Design the core that joins a cast rubber tyre to the drive gear of a combat robot's wheel. The tyre is 51 mm across and 12 mm wide; its inboard face is the datum. The gear's flat face lies 2 mm inboard of it, and the gear's 11 mm hub passes through the core. Three 2.9 mm tapping screws come from the gear on an 11.5 mm radius and reach 7.5 mm past its face. The robot's flank is 15.5 mm outboard of the datum. The wheel passes up to 0.3 N m and takes 670 N in a landing. The rubber is poured cold, with the core standing in the mould. The robot must save every gram, and four cores are needed a year.

Cold-poured rubber doesn't heat the core, so printed PA12 can stand in the mould, and four a year need no tool of their own. The rim is 44 mm across and 10 mm wide, which leaves 3.5 mm of rubber under the tread and a 2 mm lip over the outer face. Twelve half-round notches key the tyre, so the drive doesn't rely on the bond alone; at 0.3 N m each carries about 1 N. A 30 mm boss, 2 mm high, reaches the gear. With the 7 mm web it gives 9 mm of depth, so the screws end inside the nylon, in 2.2 mm holes. The bore is 11.3 mm, to slip over the hub. Three 7 mm holes between the screws save about 1 g. Two narrow ring grooves lie in the inner face.

CAD program (CadQuery, mm):

```python
"""Wheel core."""

from math import cos, radians, sin
import cadquery as cq

TYRE_X = 70
TYRE_W = 12
RIM_D, TYRE_LIP_D, TYRE_LIP_T = 44, 31, 2
SIPES = 24
RIM_KEYS, RIM_KEY_D = 12, 2
RIM_GROOVES, RIM_GROOVE_W, RIM_GROOVE_DEPTH = (17, 19.2), 1, 2.5
GEAR_X = 63
GEAR_W = 5
HUB_D = 11
CORE_SCREWS, CORE_SCREW_R, CORE_WEB_X, CORE_HOLE_D, CORE_HOLE_R = 3, 11.5, 77, 7, 10.7


def polar(radius, angle):
    return radius * cos(radians(angle)), radius * sin(radians(angle))


CORE_SCREW_PLACES = [polar(CORE_SCREW_R, k * 360 / CORE_SCREWS) for k in range(CORE_SCREWS)]
CORE_BOSS = TYRE_X - GEAR_X - GEAR_W  # the wheel's pieces are built from the tyre's inner face
RIM_W = TYRE_W - TYRE_LIP_T

rim_keys = (
    cq.Workplane("XY")
    .polarArray(RIM_D / 2, 180 / SIPES, 360, RIM_KEYS)
    .circle(RIM_KEY_D / 2)
    .extrude(RIM_W)
)
recess = (
    cq.Workplane("XY")
    .workplane(offset=CORE_WEB_X - TYRE_X)
    .circle(TYRE_LIP_D / 2)
    .extrude(RIM_W)
)

core = (
    cq.Workplane("XY")
    .circle(RIM_D / 2)
    .extrude(RIM_W)
    .cut(rim_keys)
    .union(cq.Workplane("XY").circle(CORE_SCREW_R + 3.5).extrude(-CORE_BOSS))
    .cut(recess)
)
for radius in RIM_GROOVES:
    groove = (
        cq.Workplane("XY")
        .circle(radius + RIM_GROOVE_W / 2)
        .circle(radius - RIM_GROOVE_W / 2)
        .extrude(RIM_GROOVE_DEPTH)
    )
    core = core.cut(groove)

core = (
    core.faces("<Z")
    .workplane(origin=(0, 0, -CORE_BOSS))
    .cskHole(HUB_D + 0.3, HUB_D + 1.2, 90)
    .copyWorkplane(cq.Workplane("XY", origin=(0, 0, RIM_W)))
    .pushPoints(CORE_SCREW_PLACES)
    .hole(2.2)
    .polarArray(CORE_HOLE_R, 180 / CORE_SCREWS, 360, CORE_SCREWS)
    .hole(CORE_HOLE_D)
)

result = core
```
